- Hinge pin on which a scooter's rear wheel arm folds through 106°.
- Datum: the scooter's middle plane; the pin lies across it.
- Arm: two plain bushes, 14 mm bore and 12 mm long, centred at ±15.5 mm.
- Supports: two aluminium guides with 12 mm bores; inner faces at ±22 mm, outer faces at ±41.5 mm. Nothing may stand out beyond them.
- The guides are fitted from the sides, and nothing else is available to hold the pin endways.
- Worst load: 13 kN across the pin when the rider hits a bump, half on each bush.
- Slow, occasional turning; road spray.
- 20 a year.

Endways location comes from the pin's own shape. The middle is 13.96 mm over 43.9 mm, and the ends step down to 11.98 mm. Once both guides are on, the shoulders keep the pin captive without a clip or screw. The gap between the guides is 44 mm, and a middle of just that length, turned a little long, would hold them apart. So the middle is 43.9 mm, +0/−0.1 mm, which leaves 0.1 to 0.2 mm of end play. The ends stop at ±41 mm, 0.5 mm inside the guides.

Each end carries 6.5 kN in shear, about 58 MPa. Bending matters more: 6.5 kN acting 6.5 mm inside the guide's face gives 42 N m, or 158 MPa in the middle section. If the guide takes its load at the middle of its bore instead, the lever is 16.25 mm and the stress about 395 MPa. That is past the yield of S355 structural steel, so I use 42CrMo4, quenched and tempered, which yields at 750 MPa or more.

The pin is turned from bar. Shoulders have 0.3 mm chamfers and the tips 1 mm, so it enters bushes and guides without scraping them. Black-passivated zinc protects it.

CAD program (OpenSCAD, mm):

```openscad
// Pivot pin.

$fn = 96;

PLATE_X = 50;
GUIDE_X = [22, PLATE_X];
GUIDE_STEP = [424.5, 41.5];
PIVOT_D = 14;
PIVOT_END_D = 12;

// A half section [r, z], turned about z.
module turned(profile) {
    rotate_extrude()
        polygon(profile);
}

r = PIVOT_D / 2 - 0.02;
end_r = PIVOT_END_D / 2 - 0.01;
shoulder = GUIDE_X[0] - 0.05;  // the shoulders leave 0.1 of end play between the guides
end = GUIDE_STEP[1] - 0.5;
half = [
    [r, shoulder - 0.3],
    [r - 0.3, shoulder],
    [end_r, shoulder],
    [end_r, end - 1],
    [end_r - 1, end],
    [0, end]
];

turned(concat(
    [for (i = [len(half) - 1 : -1 : 0]) [half[i][0], -half[i][1]]],
    half
));
```
